Where a gripper's steel shafts are bolted to its aluminium fingers, a washer passes the clamping force from the shaft's shoulder to the softer finger. The shoulder is the datum: it is 9.96 mm across with a 0.3 mm edge chamfer, and an M6 stud rises from it with a 0.4 mm root radius; the finger's seat lies 1.5 mm away, at the bottom of a 12 mm socket, round a 6.2 mm hole chamfered to 6.8 mm. The nut clamps with 4.5 kN, and a blocked finger adds 6.8 N m of bending. Four go into each gripper, or 8,000 a year.

Directly under the shoulder only a narrow ring bears, from 6.8 to 9.4 mm diameter. That is 32 mm², or about 140 MPa from clamping alone, and bending adds to it on one side. The finger could dent there, and the nut would lose its grip.

A washer of 11.6 mm, which just drops into the socket, bears on 69 mm² of aluminium and brings that down to 65 MPa. To spread the load it must not yield itself, so it is 420 stainless, hardened to 48 HRC. It is parted from bar, and both faces are ground after hardening, because they set how squarely the finger stands on its shafts.

The 6.2 mm bore has a 0.5 mm chamfer on the shoulder's side, measured after grinding. Without it the washer would ride on the stud's root radius and never seat. A chamfer of 0.3 mm clears that radius only when centred: chamfer and radius both end at 6.8 mm diameter, and the bore has 0.1 mm of play to each side. Off centre, the washer would ride up by about 0.01 mm on one side and sit askew. At 0.5 mm the chamfer opens to 7.2 mm and stays 0.1 mm clear of the radius even then. That leaves the shoulder 28 mm² of washer to bear on: about 160 MPa from clamping, and up to 130 MPa more on one side from bending, which the steel shaft can bear. The outer edge is broken on the same side, so this side must face the shaft.

CAD program (FreeCAD, mm):

```python
"""Shaft washer. The bore's chamfer clears the root of the stud, even with the washer off centre."""

import FreeCAD as App
import Part
from FreeCAD import Vector

EDGE = 0.3                      # broken edges and small lead-ins
WASHER_D, WASHER_BORE, WASHER_T = 11.6, 6.2, 1.5
BORE_CHAMFER = 0.5              # after grinding: the stud's 0.4 root radius, and the bore's play


def rims(part, d, z):
    """The round edges of that diameter at that height."""
    return [e for e in part.Edges if isinstance(e.Curve, Part.Circle)
            and abs(2 * e.Curve.Radius - d) < 1e-3 and abs(e.Curve.Center.z - z) < 1e-3]


def flat_ring(outer, inner, thickness):
    return Part.makeCylinder(outer / 2, thickness).cut(Part.makeCylinder(inner / 2, thickness))


washer = flat_ring(WASHER_D, WASHER_BORE, WASHER_T)
washer = washer.makeChamfer(BORE_CHAMFER, rims(washer, WASHER_BORE, 0))
washer = washer.makeChamfer(EDGE, rims(washer, WASHER_D, 0))

result = washer
Part.show(result)
```
